- Top cover and lifting handle of a two-plate liquid cooler. Datum: module centre on the cover's foot plane, y rearward, mm.
- Rear carrier, clamped to the foot: M3 threads at (-64.1, 31), (-51, 77), (53.5, 78); a rest along y = 2.5, x ±33.
- Front carrier, 0.6 below the foot, floats ±0.6 on 4 mm shoulders, 3 long, at (±64.1, -33), (-51, -69), (53.5, -69).
- The cover lifts off over 10 mm screw heads at (±59, 64.5), (±59, 1.5), (±53, -11), (±53, -55), (0, ±95).
- Port blocks, 14.4 wide and 12.5 tall: x -33 to -11 at y ±33; 9 to 31 at y 33; 9 to 34 at y -33.
- 9 mm hoses, axes 5.5 up, leave rearward at x 26.5 and 40.5 over saddles 1.7 high; hold them against 25 N.
- Hose elbows turn at (-40.5, ±33), (38.5, 33) and (41.5, -33), the left two toward each other, the right two rearward. Ferrules 10.8 across, tops 10.9 up, lie 8 to 20 along the hose from each corner.
- Hose runs: the bridge hose along x -40.5 between the left elbows; the supply from x 38.5 to 26.5 over y 54 to 83; the return from x 41.5 to 50.5 over y -10 to 19, 0.8 lower there, then to 40.5 over y 52 to 82.
- Leak sensor socket in the rear wall: 8 wide at x -20, y 94 to 101, top 2.9 up.
- Hand load: 200 N.
- Room: 155 x 225 x 18. Yearly: 10,000.

The cover needs many openings and must stay stiff under a hand, so it is die-cast in A380 aluminium with every hole cored, then painted. At 10,000 a year this avoids milling each well. The shell is about 2.3 mm thick with 3° draft.

- The load screw wells narrow from 11.8 mm at the deck to 10.5 mm at the foot, so the cover still lifts over 10 mm heads.
- The pocket floors are 1.8 mm thick. On a 3 mm shoulder that leaves 1.2 mm: the front carrier's 0.6 mm up and down. The 4.7 mm holes add 0.35 mm of side play round the shoulders.
- A cross rib, 3 mm thick at the deck, runs down to the rear carrier's rest, so a hand's load bypasses the hose fittings.
- Two arches of 4.1 mm radius close on the 9 mm hoses. Between arch and saddle 7.9 mm remains, which squeezes each hose by 1.1 mm.
- Openings in the deck clear the port blocks by 0.7 mm at the top.

The part in FreeCAD (millimetres):

```python
"""Frame. z = 0 is the module's board, 14 mm below the foot; the spreaders are the brief's carriers."""

import math
import FreeCAD as App
import Part
from FreeCAD import Vector

CHIP_T, FILM_T = 2.3, 0.2
BASE_T, LID_T = 2, 9.5
BASE_Z = CHIP_T + FILM_T
LID_Z = BASE_Z + BASE_T
FLOOR = LID_Z + LID_T  # top of the lids, foot of the frame
RIM, DECK, HOSE_Z = 17.5, 26.5, 19.5
FLOAT = 0.6  # the front spreader rises, sinks and tilts this far under the frame, so that each plate settles on its own chip
WIDTH, LENGTH, CORNER = 141, 202, 5
WALL, SKIRT, DRAFT, ROOT_R, TIE_W = 2.3, 1.8, 3, 0.6, 5
X, Y = WIDTH / 2, LENGTH / 2
FACETS = [  # each crease, anticlockwise: its end on the deck, its end on the rim
    ((-53.5, -94), (CORNER - X, -Y)), ((34.5, -94), (X - CORNER, -Y)), ((43.5, -85), (X, CORNER - Y)),
    ((43.5, -68), (X, -62)), ((57.5, -54), (X, -56)), ((57.5, -2), (X, -2)), ((60, 5), (X, 5)),
    ((60, 58), (X, 66)), ((46, 74), (X, 72)), ((46, 95), (X, Y - CORNER)), ((44, 97), (X - CORNER, Y)),
    ((-43, 97), (CORNER - X, Y)), ((-58, 82), (-X, Y - CORNER)), ((-58, -61), (-X, -61)),
    ((-63, -66), (-X, -64)), ((-63, -84.5), (-X, CORNER - Y))]
TUNNEL_X, TUNNEL_W, TUNNEL_L = 33, 27.5, 12  # the square end where the hoses leave
HOSE_GRIP, ARCH_L, PINCH, FLARE = [(18.5, 93), (48.5, 93), (48.5, 103), (18.5, 103)], 10, 0.4, 12  # its two flared arches squeeze the hoses
TROUGH = [(-31, 71), (-47, 55), (-47, -50), (-30.5, -66.5), (-20.5, -66.5), (-36.5, -50.5), (-36.5, 55), (-20.5, 71)]
TROUGH_DEPTH, TROUGH_OPEN = 7, 78  # it has no floor along the bridge hose
WINDOWS = [[(34.5, 25.5), (45.5, 25.5), (45.5, 52.5), (34.5, 64.5)], [(37.5, -40.5), (49, -40.5), (49, -6), (40.5, -6), (37.5, -9.5)]]
SKIRT_DEPTH, DEEP_SKIRT = 4, 10  # walls under the edges of trough and windows
SKIRTS = [([(-47, -40), (-47, 40)], SKIRT_DEPTH), ([(45.5, 26), (45.5, 52)], SKIRT_DEPTH - 0.5), ([(49, -40), (49, -16)], DEEP_SKIRT)]
TROUGH_TIE = [(-53, -55), (-43, -54)]
GROOVES = [  # path, width
    ([(20, 103), (20, 79.5), (45, 53), (45, 19), (30, 2.5), (-38, 2.5)], 2.4),
    ([(-25, 70.3), (28, 70.3)], 1.6),
    ([(48, -39), (48, -46), (31, -65.5), (-25, -65.5)], 2.4),
    ([(42.5, -11.5), (64, 13)], 9),  # the ramp down to screws 02 and 07
    ([(34.7, 28.5), (34.7, 37.5)], 5), ([(37.7, -37.5), (37.7, -28.5)], 5)]  # bevels over the right elbows
GROOVE_DEPTH, NOSE_BEVEL_L, NOSE_BEVEL_W = 1, 7, 4
RIB, RIB_W, RIB_DEPTH = [(-33, -23), (-33, 23)], 3, 11  # stiffens the deck along the trough
CROSS_RIB = [(-33, 2.5), (33, 2.5)]  # stands on the rear spreader, so that a hand on the deck doesn't load the elbows
LABEL, LABEL_DEPTH = [(-31, -83), (31, -83), (31, -72), (-31, -72)], 1.5
MARK_Y, MARK_D, MARK_W, MARK_DEPTH = 97.5, 4.2, 1, 0.5  # rings over the supply and the return
NOTCHES = [(-6, -Y, 48, 6, 1.8), (-X, -64, 6, 3, 1.8)]  # x, y, length, width and height of the reliefs in the rim
WELL_D, BOSS_D, OPENING_W = 11.8, 14, 6  # wells of the load screws, wide enough to lift over their heads; the two at the ends open through the rim
WELL_BACK_D, SHORT_WELL = 14.7, 2.8
NEAR_POCKET = [(-59.6, -40), (-59.6, -24), (-68.6, -17.5), (-68.6, -36.5)]
POCKETS = [[(-59.6, 24.5), (-59.6, 42), (-68.6, 33.5), (-68.6, 16.5)], NEAR_POCKET, [(-x, y) for x, y in NEAR_POCKET[::-1]]]
POCKET_X = 64.1
FRAME_SCREWS = [(-POCKET_X, 31), (-51, 77), (53.5, 78)]  # they clamp the frame on the rear spreader
FLOAT_SCREWS = [(-POCKET_X, -33), (POCKET_X, -33), (-51, -69), (53.5, -69)]  # the front spreader hangs on their shoulders
CORNER_SCREWS = FRAME_SCREWS[1:] + FLOAT_SCREWS[2:]
CORNER_WELL_D = 9
FOOT_T = 1.8
FRAME_HOLE_D = 3.8
FLOAT_HOLE_D = 4.7
PLATE_Y = 33
LOAD_SCREWS = [(-59, 64.5), (59, 1.5), (-59, 1.5), (59, 64.5), (0, 95), (-53, -55), (53, -11), (-53, -11), (53, -55), (0, -95)]
SENSOR_X, SENSOR_W, SENSOR_L, SENSOR_H = -20, 8, 7, 3.5  # its socket, in the frame's rear wall
BLOCK_L, LONG_BLOCK_L, BLOCK_W, NOSE_L, NOSE_W = 22, 25, 14.4, 6, 9.4
AXIS_H = HOSE_Z - FLOOR
BLOCK_PLAY = 0.7
LEFT_X, SUPPLY_X, RETURN_X = -33, 31, 34  # their outer ends
BLOCKS = [(LEFT_X, PLATE_Y, 180, BLOCK_L), (LEFT_X, -PLATE_Y, 180, BLOCK_L), (SUPPLY_X, PLATE_Y, 0, BLOCK_L), (RETURN_X, -PLATE_Y, 0, LONG_BLOCK_L)]
HOSE_D = 9
EXIT_X = (26.5, 40.5)
SLOPE = math.tan(math.radians(DRAFT))


def inset(points, d):
    """The corners of an anticlockwise outline, moved inward by d."""
    ways = [(Vector(*b) - Vector(*a)).normalize() for a, b in zip(points, points[1:] + points[:1])]
    inward = [Vector(-w.y, w.x, 0) for w in ways]
    return [Vector(*p) + (m + n) * (d / (1 + m.dot(n))) for p, m, n in zip(points, inward[-1:] + inward, inward)]


def outline(points, radius):
    points = [Vector(*p) for p in points]
    arcs = []
    for before, p, after in zip(points[-1:] + points, points, points[1:] + points[:1]):
        back, ahead = (before - p).normalize(), (after - p).normalize()
        half = back.getAngle(ahead) / 2
        reach = radius / math.tan(half)
        middle = p + (back + ahead).normalize() * (radius / math.sin(half) - radius)
        arcs.append((p + back * reach, middle, p + ahead * reach))
    edges = []
    for arc, following in zip(arcs, arcs[1:] + arcs[:1]):
        edges.append(Part.Arc(*arc).toShape())
        edges.append(Part.LineSegment(arc[2], following[0]).toShape())
    return Part.Wire(edges)


def band(path, width):
    """A round-ended strip along a path."""
    points = [Vector(*p) for p in path]
    if len(points) == 2:
        a, b = points
        tip = (b - a).normalize() * (width / 2)
        side = Vector(-tip.y, tip.x, 0)
        return Part.Wire([
            Part.LineSegment(a - side, b - side).toShape(),
            Part.Arc(b - side, b + tip, b + side).toShape(),
            Part.LineSegment(b + side, a + side).toShape(),
            Part.Arc(a + side, a - tip, a - side).toShape(),
        ])
    return Part.makePolygon(points).makeOffset2D(width / 2)


def hollow(top, floor, depth):
    """The solid between an outline on the deck and another one below it."""
    wires = [top.translated(Vector(0, 0, DECK)), floor.translated(Vector(0, 0, DECK - depth))]
    return Part.makeLoft(wires, True)


def pit(wire, depth, floor_radius=0.0):
    """Reaches down from the deck, narrowing as it goes."""
    body = hollow(wire, wire.makeOffset2D(-depth * SLOPE, 2), depth)
    if floor_radius:
        floor = min(body.Faces, key=lambda face: face.CenterOfMass.z)
        body = body.makeFillet(floor_radius, floor.Edges)
    return body


def trench(path, width, depth):
    return hollow(band(path, width), band(path, width - 2 * depth * SLOPE), depth)


def groove(path, width):
    return hollow(band(path, width), band(path, 0.5), GROOVE_DEPTH)


def cones(points, d, depth, slope=SLOPE):
    """Round pits or bosses, of diameter d on the deck."""
    return [Part.makeCone(d / 2 - depth * slope, d / 2, depth, Vector(x, y, DECK - depth)) for x, y in points]


def faceted(levels):
    wires = []
    for z, points in levels:
        corners = [Vector(*p) + Vector(0, 0, z) for p in points]
        wires.append(Part.Wire([Part.LineSegment(a, b).toShape() for a, b in zip(corners, corners[1:] + corners[:1])]))
    return Part.makeLoft(wires, True, True)


def drafted_box(x, y, length, width, height):
    """Stands on the foot plane, centred on x and y, narrowing upward."""
    dx, dy = length / 2, width / 2
    foot = [(x - dx, y - dy), (x + dx, y - dy), (x + dx, y + dy), (x - dx, y + dy)]
    return faceted([(FLOOR, foot), (FLOOR + height, inset(foot, height * SLOPE))])


def block_corners(length):
    side = [(0, BLOCK_W / 2), (NOSE_L - length, BLOCK_W / 2), (-length, NOSE_W / 2)]
    return side + [(x, -y) for x, y in side[::-1]]


def frame_outside():
    """All that the upper die forms."""
    deck, rim = map(list, zip(*FACETS))
    height = DECK - FLOOR
    body = faceted([(FLOOR, rim), (RIM, inset(rim, (RIM - FLOOR) * SLOPE)), (DECK, deck)])
    body = body.fuse(drafted_box(TUNNEL_X, Y - TUNNEL_L / 2, TUNNEL_W, TUNNEL_L, height))
    for path, width in GROOVES:
        body = body.cut(groove(path, width))
    body = body.cut(pit(outline(TROUGH, 1.2), TROUGH_DEPTH, ROOT_R))
    for window in WINDOWS:
        body = body.cut(pit(outline(window, 1), DEEP_SKIRT + 1))
    for x, y, turn, length in BLOCKS:
        nose = x - length if x > 0 else x + length
        body = body.cut(groove([(nose, y - NOSE_BEVEL_L / 2), (nose, y + NOSE_BEVEL_L / 2)], NOSE_BEVEL_W))
        block = pit(outline(inset(block_corners(length), -BLOCK_PLAY), 1), WALL + 1)
        block.Placement = App.Placement(Vector(x, y, 0), App.Rotation(Vector(0, 0, 1), turn))
        body = body.cut(block)
    body = body.cut(pit(outline(LABEL, 1), LABEL_DEPTH, ROOT_R))
    for pocket in POCKETS:
        body = body.cut(pit(outline(pocket, 2), height - FOOT_T, ROOT_R))
    body = body.cut(cones(CORNER_SCREWS, CORNER_WELL_D, height - FOOT_T))
    body = body.fuse(cones([(x, y) for x, y in LOAD_SCREWS if x], BOSS_D, height, -SLOPE))
    body = body.cut(cones(LOAD_SCREWS, WELL_D, height))
    for x, y in LOAD_SCREWS:
        if not x:
            body = body.cut(trench([(0, y), (0, math.copysign(Y, y))], OPENING_W, height))
    for screws, d in (FRAME_SCREWS, FRAME_HOLE_D), (FLOAT_SCREWS, FLOAT_HOLE_D):
        body = body.cut([Part.makeCylinder(d / 2, FOOT_T, Vector(x, y, FLOOR)) for x, y in screws])
    for x in EXIT_X:
        foot = Vector(x, MARK_Y, DECK - MARK_DEPTH)
        ring = Part.makeCylinder(MARK_D / 2, MARK_DEPTH, foot)
        body = body.cut(ring.cut(Part.makeCylinder(MARK_D / 2 - MARK_W, MARK_DEPTH, foot)))
    return body


def frame_room():
    """The hollow that the lower die forms."""
    deck, rim = map(list, zip(*FACETS))
    height, short = DECK - FLOOR, [LOAD_SCREWS[3], LOAD_SCREWS[6]]  # the return hose passes under wells 04 and 07
    room = faceted([(FLOOR, inset(rim, WALL)), (RIM - 1.2, inset(rim, WALL + 0.2)), (DECK - WALL, inset(deck, 1))])
    trough_ends = Part.Face(outline(inset(TROUGH, -SKIRT), 2)).cut(
        Part.makePlane(WIDTH, TROUGH_OPEN, Vector(-X, -TROUGH_OPEN / 2, 0))
    )
    for end in trough_ends.Faces:
        room = room.cut(pit(end.OuterWire, TROUGH_DEPTH + SKIRT))
    for path, depth in SKIRTS:
        room = room.cut(trench(path, 2 * SKIRT, depth))
    room = room.cut(pit(outline(inset(LABEL, -SKIRT), 2), LABEL_DEPTH + SKIRT))
    room = room.cut(trench(RIB, RIB_W, RIB_DEPTH)).removeSplitter()
    top = max(room.Faces, key=lambda face: face.CenterOfMass.z)
    border = top.OuterWire
    roots = [edge for wire in top.Wires if not wire.isSame(border) for edge in wire.Edges]
    room = room.makeFillet(ROOT_R, roots)
    room = room.cut(trench(CROSS_RIB, RIB_W, height))
    room = room.cut(pit(outline(HOSE_GRIP, 1.5), height))
    for pocket in POCKETS:
        room = room.cut(pit(outline(inset(pocket, -SKIRT), 3), height))
    room = room.cut(cones(CORNER_SCREWS, CORNER_WELL_D + 2 * SKIRT, height))
    room = room.cut(cones([p for p in LOAD_SCREWS if p not in short], WELL_BACK_D, height))
    room = room.cut(cones(short, WELL_BACK_D, SHORT_WELL))
    for well in CORNER_SCREWS + [LOAD_SCREWS[7]]:  # ribs tie neighbouring wells
        neighbour = min(set(LOAD_SCREWS) - {well}, key=lambda p: math.dist(p, well))
        room = room.cut(trench([well, neighbour], TIE_W, height))
    room = room.cut(trench([LOAD_SCREWS[6], LOAD_SCREWS[1]], TIE_W, SHORT_WELL))
    room = room.cut(trench(TROUGH_TIE, TIE_W, TROUGH_DEPTH + SKIRT))
    for x, y, length, width, high in NOTCHES + [(SENSOR_X, Y, SENSOR_W + 1.5, SENSOR_L, SENSOR_H - FLOAT + 0.3)]:
        room = room.fuse(drafted_box(x, y, length, width, high))
    arch = HOSE_D / 2 - PINCH
    foot = arch + AXIS_H * math.tan(math.radians(FLARE))
    for x in EXIT_X:
        left, right = Vector(x - foot, Y + 1, FLOOR), Vector(x + foot, Y + 1, FLOOR)
        spring_left, spring_right = Vector(x - arch, Y + 1, HOSE_Z), Vector(x + arch, Y + 1, HOSE_Z)
        profile = Part.Wire([
            Part.LineSegment(left, right).toShape(),
            Part.LineSegment(right, spring_right).toShape(),
            Part.Arc(spring_right, Vector(x, Y + 1, HOSE_Z + arch), spring_left).toShape(),
            Part.LineSegment(spring_left, left).toShape(),
        ])
        room = room.fuse(Part.Face(profile).extrude(Vector(0, -ARCH_L, 0)))
    return room


result = frame_outside().cut(frame_room()).removeSplitter()
Part.show(result)
```
